This cap closes the outer end of a bearing support on a machine-tool tilting table and keeps coolant and chips out.

Measured inwards from the support's outer face, a 68 mm bore holds a 68 mm bearing whose outer face sits 7 mm in. That bearing must stay free to move 1 mm outwards, as the shaft grows with heat. The 40 mm shaft end turns with it and comes to 5 mm from the face. The face itself is 96 mm wide and round at the top, with four M5 threads on an 81 mm circle. No load reaches the cap beyond its own screws. We build 300 tables a year with one cap each.

It is a plain turned disc in C45, blackened against the coolant, with a short spigot that centres it in the bore.

The spigot is 6 mm long, so it stops 1 mm short of the bearing: the outer ring can float that far and no further. It is 0.04 mm under the bore for an easy push fit. Its inside is bored to 60 mm down to the flange, which leaves the turning shaft end 5 mm of free depth.

The flange is 94 mm across, just inside the support's face, and 9 mm thick. That takes the M5 heads flush in 5.5 mm counterbores, with 3.5 mm of steel left under them, and no screw head stands out to catch chips. Liquid gasket under the flange seals the joint.

The part in FreeCAD (millimetres):

```python
"""Support cap."""

from math import cos, radians, sin

import FreeCAD as App
import Part
from FreeCAD import Vector

FIT = 0.04
CLEAR, SINK = {5: 5.5, 6: 6.6, 8: 9, 10: 11}, {5: (10, 5.5), 6: (11, 6.5), 10: (18, 11)}
FAR_SEAL = (45, 60, 8)
CAP_T = 9
FAR_BEARING = (40, 68, 15)
FAR_BEARING_Z = 22
FAR_FLOAT = 1
SUPPORT_T = 44
SUPPORT_CAP_D = 94


def polar(r, angle):
    return r * cos(radians(angle)), r * sin(radians(angle))


def circle_of(d, count, start=0):
    return [polar(d / 2, start + 360 * i / count) for i in range(count)]


SUPPORT_CAP_SCREWS = circle_of(81, 4, 45)


def at(points, z=0):
    return [Vector(x, y, z) for x, y in points]


def drill(shape, places, d, depth):
    return shape.cut([Part.makeCylinder(d / 2, depth, p - Vector(0, 0, depth)) for p in places])


def counterbore(shape, places, d, through, depth=None):
    shape = drill(shape, places, CLEAR[d], through)
    return drill(shape, places, SINK[d][0], depth or SINK[d][1])


d = SUPPORT_CAP_D
spigot = FAR_BEARING[1]
height = SUPPORT_T - FAR_BEARING_Z - FAR_BEARING[2] - FAR_FLOAT
bore = FAR_SEAL[1]
floor = 0
screws = SUPPORT_CAP_SCREWS

flange = Part.makeCylinder(d / 2, CAP_T)
flange = flange.makeChamfer(0.5, [e for e in flange.Edges if e.CenterOfMass.z > CAP_T - 0.01])

plug = Part.makeCylinder((spigot - FIT) / 2, height, Vector(0, 0, -height))
plug = plug.makeChamfer(0.5, [e for e in plug.Edges if e.CenterOfMass.z < -height + 0.01])

cap = flange.fuse(plug).removeSplitter()
cap = drill(cap, [Vector(0, 0, floor)], bore, height + floor)
cap = counterbore(cap, at(screws, CAP_T), 5, CAP_T)

result = cap
Part.show(result)
```
